Small job: the fixed half of a hinge for an air grille on a drone's plastic shell. The grille weighs about 50 g and swings through 143° by hand.

The datum is the hinge pin, 2 mm in diameter and 40 mm long, whose axis lies 3.25 mm above a flat seat on the shell. The shell is 1.6 mm thick there and can be drilled and reached from inside. The grille has a notch for your part, centred on the pin's length: 24.6 mm wide, and open to 9 mm down the slope from the pin. Up the slope, the flat seat ends 4.75 mm from the pin. Nothing may stand much above the grille, which is 6 mm thick. Rain and sun reach it. Sixty a year.

The lug fills the notch in the grille: 24 mm wide, which leaves 0.3 mm on each side, and 8 mm long below the pin. It ends 2.75 mm above the pin, so it stays on the flat seat. Its 6 mm height is level with the grille, and its two upper long edges are rounded to 2 mm.

The pin sits in a 2.2 mm hole and is bonded there. It stands out 8 mm on each side, and the grille turns on these ends.

Two tapping screws of 2.2 mm come from inside the shell, so none shows and no water lies round a head. Their 1.7 mm holes are 14 mm apart and stop 0.6 mm below the top. They lie 4.6 mm down the slope, clear of the pin.

At sixty a year I sinter it in PA12, which takes self-cut threads well and needs no tool.

CAD program (FreeCAD, mm):

```python
"""Hinge lug. The origin lies on the seat, 3.25 mm under the middle of the pin's axis; x runs down the slope, y along the pin, z out of the shell."""

import FreeCAD as App
import Part
from FreeCAD import Vector

TAPPING_CORE = 1.7
HINGE_UP = 3.25
HINGE_PIN = 2
HATCH_T = 6
KNUCKLE_R = HATCH_T - HINGE_UP
LUG_W, LUG_L, LUG_SCREW = 24, 8, (4.6, 7)
BOTH = (1, -1)
LUG_SCREWS = [(LUG_SCREW[0], s * LUG_SCREW[1]) for s in BOTH]

lug = Part.makeBox(LUG_L + KNUCKLE_R, LUG_W, HATCH_T, Vector(-KNUCKLE_R, -LUG_W / 2, 0))
top_edges = [
    e for e in lug.Edges
    if abs(e.CenterOfMass.z - HATCH_T) < 1e-6 and abs(e.CenterOfMass.y) < 1e-6
]
lug = lug.makeFillet(2, top_edges)
pin_hole = Part.makeCylinder(
    HINGE_PIN / 2 + 0.1, LUG_W + 2, Vector(0, -LUG_W / 2 - 1, HINGE_UP), Vector(0, 1, 0)
)
screw_holes = [
    Part.makeCylinder(TAPPING_CORE / 2, HATCH_T - 0.6, Vector(x, y, 0))
    for x, y in LUG_SCREWS
]
lug = lug.cut([pin_hole] + screw_holes)

result = lug
Part.show(result)
```
